Where a 28 mm hollow shaft leaves the die-cast aluminium cover of an encoder, a cap has to hold a 28 × 35 × 4 mm lip seal and close the hole to IP40. From the cover's outer face inward, its opening is 45.2 mm across for 1 mm, then 42 mm to a depth of 6.5 mm, with free space to 10 mm. The shaft turns at 3,000 rpm, and the cap carries no load beyond the seal's drag; 3,000 caps a year are needed.

Only a press fit holds this cap, so it has to expand with its cover. Aluminium in aluminium keeps the 0.08 mm of interference on the 42 mm seat almost unchanged when the encoder warms up.

It is turned from 6061 tube. Seat and seal bore are cut in one chucking, which keeps the seal's lip concentric with the cover.

A rim 45 mm across and 1 mm thick stops the cap at the right depth and lies flush with the cover. The seal goes in from the inside against a 2 mm wall. The hole in that wall is 28.6 mm, a gap of 0.3 mm round the shaft, too narrow for the 1 mm probe of IP40 even before the lip. Between seal and seat 3.5 mm of metal remains. Pressing the cap in closes the seal's bore by about 0.04 mm, half of the interference, which the seal's rubber outside takes up.

The model, in build123d:

```python
"""Seal cap."""

from build123d import *

PRESS = 0.08
EDGE, LEAD_IN = 0.3, 0.5
REAR_SEAL = (28, 35, 4)
STUB_D = 28
CAP_D, CAP_RIM, CAP_SEAT, CAP_L = 45, 1, 42, 6.5


class Round(float):
    """A corner's radius, in place of its chamfer."""


def chamfered(rows):
    """The corners of a closed profile as (diameter, z), with its chamfers cut."""
    corners = []
    for before, row, after in zip(rows[-1:] + rows[:-1], rows, rows[1:] + rows[:1]):
        here = Vector(row[0] / 2, row[1])
        cut = [here + (Vector(n[0] / 2, n[1]) - here).normalized() * row[2] for n in (before, after)] if row[2:] else [here]
        corners += [(2 * p.X, p.Y) for p in cut]
    return corners


def half_section(rows):
    rounds = [row for row in rows if isinstance(row[-1], Round)]
    with BuildSketch(Plane.XZ) as section:
        with BuildLine():
            Polyline([(d / 2, z) for d, z in chamfered([row[:2] if row in rounds else row for row in rows])], close=True)
        make_face()
        for d, z, radius in rounds:
            fillet(section.vertices().sort_by_distance((d / 2, z))[0], radius)
    return section.sketch


Z_REAR_SEAL = 2
CAP_PROFILE = [(STUB_D + 0.6, 0, EDGE), (CAP_D, 0, EDGE), (CAP_D, CAP_RIM), (CAP_SEAT + PRESS, CAP_RIM), (CAP_SEAT + PRESS, CAP_L, LEAD_IN),
               (REAR_SEAL[1], CAP_L, LEAD_IN), (REAR_SEAL[1], Z_REAR_SEAL), (STUB_D + 0.6, Z_REAR_SEAL)]

with BuildPart() as cap:
    revolve(half_section(CAP_PROFILE))

result = cap.part
```
